Ten times a year we need a small stand that holds an action camera on the front of an inspection robot's deck, so that its tilt can be set by hand. From the point on the deck below the camera's pivot, two M4 clinch nuts lie 15 mm either side across the robot, and the deck's front edge is 12 mm ahead. The camera's two fingers, 7.5 mm in radius and 6.2 mm apart between centres, need slots 3.2 mm wide and an M5 thumb screw across them 32 mm up; the 0.14 kg camera has its middle 72 mm up and may see jolts of ten times its weight, outdoors in sun and spray.

Slots between thin fingers, in a batch this small, suit a printer better than a mill. I print the stand solid in ASA, which stands sunlight, with its foot on the bed so that it needs no support.

Three 3 mm fingers with two 3.2 mm gaps take the camera's pair. The gaps go down to 23.5 mm, 1 mm below the camera's fingers, so it can tilt freely. Below that the post is a solid block, 15.4 x 15 mm.

The thumb screw runs through plain holes into a loose M5 nut, 8 mm across flats. Against a plain finger that nut would turn with the screw, and the tilt couldn't be set with the knob alone. So the outer finger on the nut's side has a boss, 15 mm wide and 3 mm proud, with a hexagon pocket 8.2 mm across flats and 3 mm deep, in which the nut's 9.2 mm corners can't turn. The pocket's floor is the finger's own face, so the screw needs no more length; a 45° slope under the boss lets it print without support.

A jolt puts 14 N on the camera, 48.5 mm above the finger roots. Sideways, if the three fingers bent singly and the boss gave no help, that would be 679 N mm over 67.5 mm³, or 10 MPa across the layers; clamped by the thumb screw they share it better.

The foot is 42 x 22 x 4 mm. It ends 1 mm behind the deck's edge, and its screw heads clear the post by 3.5 mm and, on their way down, the boss by 0.5 mm.

The part in build123d (millimetres):

```python
"""Action mount."""

from build123d import *

CLEAR = {2: 2.2, 2.5: 2.9, 3: 3.4, 4: 4.5, 5: 5.5, 6: 6.6, 8: 9, 10: 11}
ACTION_PIVOT, ACTION_FOOT, ACTION_SCREWS = 32, (42, 22, 4), (-15, 15)
FINGER_T, FINGER_GAP, FINGER_R = 3, 3.2, 7.5  # action camera mount with M5 thumb screw
NUT_BOSS, NUT_POCKET = 3, 8.2  # height of the boss, and its pocket's width across flats
STAND = (Align.CENTER, Align.CENTER, Align.MIN)


def holes(points, d, plane=Plane.XY):
    """Circles of one size, to be cut through a piece."""
    with BuildSketch(plane) as circles:
        with Locations(*points):
            Circle(d / 2)
    return circles.sketch


half = 1.5 * FINGER_T + FINGER_GAP
with BuildPart() as mount:
    with BuildSketch():
        RectangleRounded(*ACTION_FOOT[:2], 6)
    extrude(amount=ACTION_FOOT[2])
    with BuildSketch(Plane.YZ):
        with Locations((0, ACTION_PIVOT / 2)):
            Rectangle(2 * FINGER_R, ACTION_PIVOT)
        with Locations((0, ACTION_PIVOT)):
            Circle(FINGER_R)
            Circle(CLEAR[5] / 2, mode=Mode.SUBTRACT)
    extrude(amount=half, both=True)
    with Locations(*[(way * (FINGER_T + FINGER_GAP) / 2, 0, ACTION_PIVOT - FINGER_R - 1) for way in (-1, 1)]):
        Box(FINGER_GAP, 3 * FINGER_R, 3 * FINGER_R, align=STAND, mode=Mode.SUBTRACT)
    # The boss's pocket keeps the thumb screw's nut from turning; the slope under it prints without support
    with BuildSketch(Plane.YZ.offset(-half)):
        with Locations((0, ACTION_PIVOT - (FINGER_R + NUT_BOSS) / 2)):
            Rectangle(2 * FINGER_R, FINGER_R + NUT_BOSS)
        with Locations((0, ACTION_PIVOT)):
            Circle(FINGER_R)
            RegularPolygon(NUT_POCKET / 2, 6, major_radius=False, mode=Mode.SUBTRACT)
    extrude(amount=-NUT_BOSS)
    with BuildSketch(Plane.XZ):
        with Locations((-half, ACTION_PIVOT - FINGER_R - NUT_BOSS)):
            Polygon((0, 0), (-NUT_BOSS, NUT_BOSS), (-NUT_BOSS, 0), align=None)
    extrude(amount=2 * FINGER_R, both=True, mode=Mode.SUBTRACT)
    extrude(holes([(x, 0) for x in ACTION_SCREWS], CLEAR[4]), amount=ACTION_FOOT[2], mode=Mode.SUBTRACT)

result = mount.part
```
